Electricians open the terminal box of this motor on site, and its lid must seal again to IP54 each time. The rim measures 68 x 111 mm. From its middle, the room inside reaches 30.3 mm to both sides, 52.3 mm to the rear and 49.3 mm to the front, where the wall is thicker. The lid's four M5 screws stand at 27.5 and 48.5 mm in corner posts that reach 6.4 mm further inward. Metal lands of 8.5 mm diameter round the screws hold the lid 1.2 mm off the rim. 2,000 a year are wanted.

A loose cord or paste would be lost or spoiled at the first opening, so the seal is one flat frame that stays in place by its shape. Its corners are notched round the lands with 0.2 mm of play, so it can't slide under the lid, and the screws stay outside the sealed line.

It is 1.5 mm nitrile rubber of 50 Shore A, cut on a steel-rule die. The lands stop the lid at 1.2 mm, a squeeze of one fifth, whatever the electrician's torque.

Outside it measures 67.6 x 110.6 mm, just within the rim. The strip is 4.65 mm wide at the sides, 4.15 mm at the rear and 7.15 mm over the thick front wall. Turned round it would still seal, with more rubber hanging into the room. The weakest places are the posts, where about 2 mm of metal lies under the rubber.

CAD program (build123d, mm):

```python
"""Box lid gasket."""

import math
from build123d import *

GASKET = 1.5
THIN_GASKET = 1
THIN_GASKET_W = 3.2
LAND_D = 8.5  # the seat round a cover's screw; the gasket passes inside it
TOP_BAND = 31
BOSS_HALF = 58.5
COVER_SCREW_AT = 49.5
COVER_POST = 6.5  # how far a corner post reaches past its screw
COVER_LID_HALF = BOSS_HALF - 0.4
BOX_W = 64.5
BOX_L = 108.5
BOX_R = 2.5
BOX_TOP_W, BOX_TOP_L = 68, 111
BOX_WALL = 3
BOX_FRONT_WALL = 6
BOX_POST = 7.5
BOX_PAD, BOX_PAD_CUT = (50, 95), 9  # the box stands on this pad, inside its gasket
LID_SCREWS = (27.5, 48.5)
QUARTERS = [(1, 1), (-1, 1), (-1, -1), (1, -1)]


def four(x, y):
    return [(i * x, j * y) for i, j in QUARTERS]


def all_round(quarter):
    """A closed line from the corners of its first quarter, mirrored about both axes."""
    half = quarter + [(-x, y, r) for x, y, r in quarter[::-1]]
    return half + [(-x, -y, r) for x, y, r in half]


def rounds(corners):
    """Each corner of a closed line, as (point,) if it is sharp, or as (start, middle, end, centre) of its arc."""
    out = []
    for before, corner, after in zip(corners[-1:] + corners, corners, corners[1:] + corners[:1]):
        point = Vector(corner[:2])
        if len(corner) == 2:
            out.append((point,))
            continue
        back, on = ((Vector(c[:2]) - point).normalized() for c in (before, after))
        half, inward = math.radians(back.get_angle(on)) / 2, (back + on).normalized()
        leg, centre = corner[2] / math.tan(half), point + inward * (corner[2] / math.sin(half))
        out.append((point + back * leg, centre - inward * corner[2], point + on * leg, centre))
    return out


def outline(corners, plane=Plane.XY):
    """A face through corners (x, y), or (x, y, radius) where one is rounded."""
    area = sum(a[0] * b[1] - b[0] * a[1] for a, b in zip(corners, corners[1:] + corners[:1]))
    turns = [turn[:3] for turn in rounds(corners if area > 0 else corners[::-1])]
    edges = []
    for turn, following in zip(turns, turns[1:] + turns[:1]):
        edges += [Edge.make_three_point_arc(*turn)] if len(turn) > 1 else []
        edges.append(Edge.make_line(turn[-1], following[0]))
    with BuildSketch(plane) as face:
        add(Face(Wire(edges)))
    return face.sketch


def boss_room(half, post):
    """The inside of the rear boss and of the feedback housing: a square with a post in each corner."""
    edge = COVER_SCREW_AT - post
    return all_round([(half, edge, 2), (edge, edge, post), (edge, half, 2)])


def box_outline(width, length, radius):
    return [(x, y, radius) for x, y in four(width / 2, length / 2)]


def box_room(grow):
    """The inside of the box: a thicker front wall for the glands, and a post in each corner."""
    x, rear, front = BOX_W / 2 - BOX_WALL + grow, BOX_L / 2 - BOX_WALL + grow, BOX_L / 2 - BOX_FRONT_WALL + grow
    post = BOX_POST - grow
    px, py = LID_SCREWS[0] - post, LID_SCREWS[1] - post
    right = [(px, -front, 0.8), (px, -py, post - 2), (x, -py, 1), (x, py, 1), (px, py, post - 1), (px, rear, 1)]
    return right + [(-a, b, r) for a, b, r in right[::-1]]


def box_pad(grow=0.0):
    x, y, cut = BOX_PAD[0] / 2 + grow, BOX_PAD[1] / 2 + grow, BOX_PAD_CUT + grow * (2 - math.sqrt(2))
    return all_round([(x, y - cut, 3), (x - cut, y, 3)])


def inside_lands(half_x, half_y, screws):
    """A gasket's outline, notched at the corners so that the lands hold it in place."""
    r = LAND_D / 2 + 0.2
    x, y = screws[0] - r, screws[1] - r
    return all_round([(half_x, y, 1), (x, y, r), (x, half_y, 1)])


GASKETS = {  # drawn as cut, so a tenth of their thickness into each face
    "Box gasket": (box_outline(2 * TOP_BAND - 1, BOX_L - 3, BOX_R), box_pad(0.5), GASKET),
    "Box lid gasket": (inside_lands(BOX_TOP_W / 2 - 0.2, BOX_TOP_L / 2 - 0.2, LID_SCREWS), box_room(-0.1), GASKET),
    "Feedback gasket": (inside_lands(COVER_LID_HALF, COVER_LID_HALF, (COVER_SCREW_AT, COVER_SCREW_AT)), boss_room(COVER_LID_HALF - THIN_GASKET_W, COVER_POST + 1.1), THIN_GASKET),
}


def flat_piece(corners, window, thickness):
    with BuildPart() as piece:
        with BuildSketch():
            add(outline(corners))
            if window:
                add(outline(window), mode=Mode.SUBTRACT)
        extrude(amount=thickness)
    return piece.part


result = flat_piece(*GASKETS['Box lid gasket'])
```
